A hydraulic power unit sits high on a flat aluminium post, screwed to the side of a combat robot's frame tube. The post needs a brace to the tube's roof so that it doesn't sway.

Datum: the corner where the post's inner face meets the roof's level.
- Post: 7.94 mm thick, with 3.4 mm holes at 14.2 and 44.2 mm up.
- Roof: steel, 1.6 mm thick, with a 3.4 mm hole 44 mm in from the post, reached from below. The roof is flat from 4 to 59.5 mm in.
- All three holes lie in one upright plane; keep within 12 mm of it on either side, because a motor and a receiver stand there.
- Load: 2.5 kg, centred 114 mm above the roof, at 10 g sideways.
- One a year.

At 10 g the unit pulls with 2.5 x 98 = 245 N, and tips the post with 245 x 0.114 = 28 N m. A triangular plate on edge takes that in its own plane. If the foot screw alone held it, at 44 mm, it would see about 640 N, which an M3 screw bears.

The plate is laser-cut from 6.35 mm 6061. That is thick enough for M3 threads in its edges, with 1.7 mm of metal on each side. Two holes enter the edge toward the post and one enters the foot, each drilled 11 mm deep and threaded for 9. So it needs no flanges, bends or welds.

It lies against the post up to 52 mm, to take the upper screw, and rises to 56 mm beside it. It runs 58 mm across the roof, ending on the flat. The sloping edge has a 10 mm radius near the top, and there is a 15 mm hole below that corner. The hole's centre is 33 mm above the roof, which leaves 3.2 mm of metal between it and the drilled hole for the upper post screw. With the centre 5 mm higher, that drill breaks into the 15 mm hole 9.4 mm in, and only 0.1 mm is left beside the end of the thread.

The model, in build123d:

```python
"""Post gusset, built lying flat: the datum corner is at the origin, y runs up the post, and the roof lies toward -x."""

import math
from build123d import *

TUBE_H = 50.8
TUBE_Z = 10
TUBE_TOP = TUBE_Z + TUBE_H
EDGE_HOLE_DEPTH, EDGE_THREAD = 11, 9
GUSSET_SCREWS_Z = (75, 105)
GUSSET_FOOT_SCREW = -44
GUSSET_T = 6.35
GUSSET_HOLE = (-15, 33, 15)  # stays 3.2 mm clear of the upper post screw's hole
GUSSET = [(0, 0, 0), (0, 52, 0), (-10, 46, 10), (-58, 4, 0), (-58, 0, 0)]


def heading(a, b):
    """The direction, in degrees, of the straight that leaves circle a and meets circle b."""
    return math.degrees(math.atan2(b[1] - a[1], b[0] - a[0]) - math.asin((b[2] - a[2]) / math.dist(a[:2], b[:2])))


def touch(circle, way, along=0.0, inward=0.0):
    """Where an outline that runs in this direction touches the circle; moved along it, and into the piece."""
    return Vector(*circle[:2]) + Vector(along, inward - circle[2]).rotate(Axis.Z, way)


def wrap(circles):
    """The face inside a band that is drawn tight round the circles."""
    ways = [heading(a, b) for a, b in zip(circles, circles[1:] + circles[:1])]
    edges = []
    for k, circle in enumerate(circles):
        if circle[2]:
            turn = (ways[k] - ways[k - 1]) % 360 - (360 if circle[2] < 0 else 0)
            edges.append(Edge.make_three_point_arc(*(touch(circle, ways[k - 1] + turn * part) for part in (0, 0.5, 1))))
        edges.append(Edge.make_line(touch(circle, ways[k]), touch(circles[(k + 1) % len(circles)], ways[k])))
    return Face(Wire(edges))


def turned(points):
    """The half section of a round piece, from (diameter, z) pairs."""
    return Face(Wire.make_polygon([(d / 2, 0, z) for d, z in points]))


def drilled(at, along, d, depth):
    """The room that a twist drill leaves, to take from a piece."""
    point = d / 2 / math.tan(math.radians(59))
    return Plane(at, z_dir=along).location * Solid.revolve(turned([(0, -1), (d, -1), (d, depth), (0, depth + point)]), 360, Axis.Z)


def tapped(at, along, d, pitch, thread, depth):
    """A blind tapped hole: the thread at its major diameter, and the tap drill's hole below it."""
    return drilled(at, along, round(d - pitch, 1), depth).fuse(Solid.make_cylinder(d / 2, thread + 1, Plane(Vector(at) - Vector(along), z_dir=along)))


GUSSET_HOLES = [((0, z - TUBE_TOP, GUSSET_T / 2), (-1, 0, 0)) for z in GUSSET_SCREWS_Z] + [((GUSSET_FOOT_SCREW, 0, GUSSET_T / 2), (0, 1, 0))]

with BuildPart() as part:
    extrude(wrap(GUSSET), GUSSET_T, dir=(0, 0, 1))
    with Locations(GUSSET_HOLE[:2]):
        Hole(GUSSET_HOLE[2] / 2)
    add([tapped(at, along, 3, 0.5, EDGE_THREAD, EDGE_HOLE_DEPTH) for at, along in GUSSET_HOLES], mode=Mode.SUBTRACT)

result = part.part
```
